A drive's electronics stand in a steel box, and this is its floor. Datum: the middle of the box's front edge, top face; x across, y to the rear.

- The box is 282 mm wide and 340 mm deep.
- Four rubber mounts, 15 mm high, with M6 threads: x = ±128, y = 83 and 290.
- Side walls, M4 from above: x = ±128, y = 30 and 186. They take their earth from the floor, so they are screwed down on bare metal.
- Power supply, 1.4 kg, M4 from below: x = 41 and 91, y = 103 and 253.
- Mains filter, M4 from above: (9, 51), (71, 51).
- Fuse holder, M3 from above: (39, 20), (77, 20).
- Board standoffs with M3 studs: (-117, 28.5), (-15, 28.5), (-117, 137.5), (-15, 137.5), (-59, 267.5), (-117, 294.5), (-1, 294.5).
- Earth stud M4: (104, 26), bonded to the floor.
- No spanner reaches underneath once the box is mounted. 360 a year.

Everything bolts to one level, so the floor is a flat laser-cut blank of DC01 that is then drilled and tapped. It is 3 mm thick for the sake of its threads: an M3 gets six turns, enough for the board's standoffs and the fuse holder without any nuts.

An M4 would get only four turns, so the screws that hold the walls and the filter get self-clinching nuts, pressed in from below through 5.4 mm holes; the mounts' 15 mm of height leaves room for them. The supply has threads of its own, so its four holes are plain, 4.5 mm. The mounts' holes are 6.6 mm.

The blank is 288 x 346 mm, a lip of 3 mm beyond the box all round. It hides the walls' lower edges. Corners have a 4 mm radius. The earth stud screws into a tapped hole, and the powder coat is masked there so that the bond is metal to metal. For the walls' earth, the top face is also masked 12 mm across round each of their four screw holes.

The model, in FreeCAD:

```python
"""Box floor."""

import FreeCAD as App
import Part
from FreeCAD import Vector

CLEAR = {3: 3.4, 4: 4.5, 5: 5.5, 6: 6.6, 8: 9, 10: 11}
BOX_HALF = 141
BOX_DEPTH = 340
T_BOX_FLOOR = 3
BOX_LIP = 3
MOUNT_X = 128
MOUNT_Y = (83, 290)
WALL_SCREW_Y = (30, 186)
BOARD_AT = (-122, 2.5)
BOARD_HOLES = (*((x, y) for x in (5, 107) for y in (26, 135)), (63, 265), (5, 292), (121, 292))
SUPPLY_AT = (66, 178)
SUPPLY_HOLES = (50, 150)
FILTER_AT = (40, 51)
FILTER_HOLES = 62
FUSE_AT = (58, 20)
FUSE_HOLES = 38
EARTH_AT = (104, 26)
CLINCH = {3: 4.2, 4: 5.4, 5: 6.4, 6: 8.75}  # holes for self-clinching nuts


def both_sides(*corners):
    """The corners, and back along their mirror image."""
    return [*corners, *((-c[0], *c[1:]) for c in reversed(corners))]


def holes(d, *points):
    return [Part.makeCylinder(d / 2, T_BOX_FLOOR + 2, Vector(x, y, -T_BOX_FLOOR - 1)) for x, y in points]


def shifted(points, dx=0, dy=0):
    return [(x + dx, y + dy, *r) for x, y, *r in points]


def grid(at, pitch):
    return [(at[0] + i * pitch[0] / 2, at[1] + j * pitch[1] / 2) for i in (-1, 1) for j in (-1, 1)]


BOX_MOUNTS = both_sides(*((MOUNT_X, y) for y in MOUNT_Y))
WALL_SCREWS = both_sides(*((MOUNT_X, y) for y in WALL_SCREW_Y))
STANDOFFS = shifted(BOARD_HOLES, *BOARD_AT)
SUPPLY_SCREWS = grid(SUPPLY_AT, SUPPLY_HOLES)
FILTER_SCREWS = shifted(both_sides((FILTER_HOLES / 2, 0)), *FILTER_AT)
FUSE_SCREWS = shifted(both_sides((FUSE_HOLES / 2, 0)), *FUSE_AT)
FLOOR_NUTS = WALL_SCREWS + FILTER_SCREWS

floor = Part.makeBox(
    2 * (BOX_HALF + BOX_LIP),
    BOX_DEPTH + 2 * BOX_LIP,
    T_BOX_FLOOR,
    Vector(-BOX_HALF - BOX_LIP, -BOX_LIP, -T_BOX_FLOOR),
)
floor = floor.makeFillet(4, [e for e in floor.Edges if abs(e.Length - T_BOX_FLOOR) < 1e-6])
floor = floor.cut(
    [
        *holes(CLEAR[6], *BOX_MOUNTS),
        *holes(CLEAR[4], *SUPPLY_SCREWS),
        *holes(CLINCH[4], *FLOOR_NUTS),
        *holes(4, EARTH_AT),
        *holes(3, *STANDOFFS, *FUSE_SCREWS),
    ]
)

result = floor
Part.show(result)
```
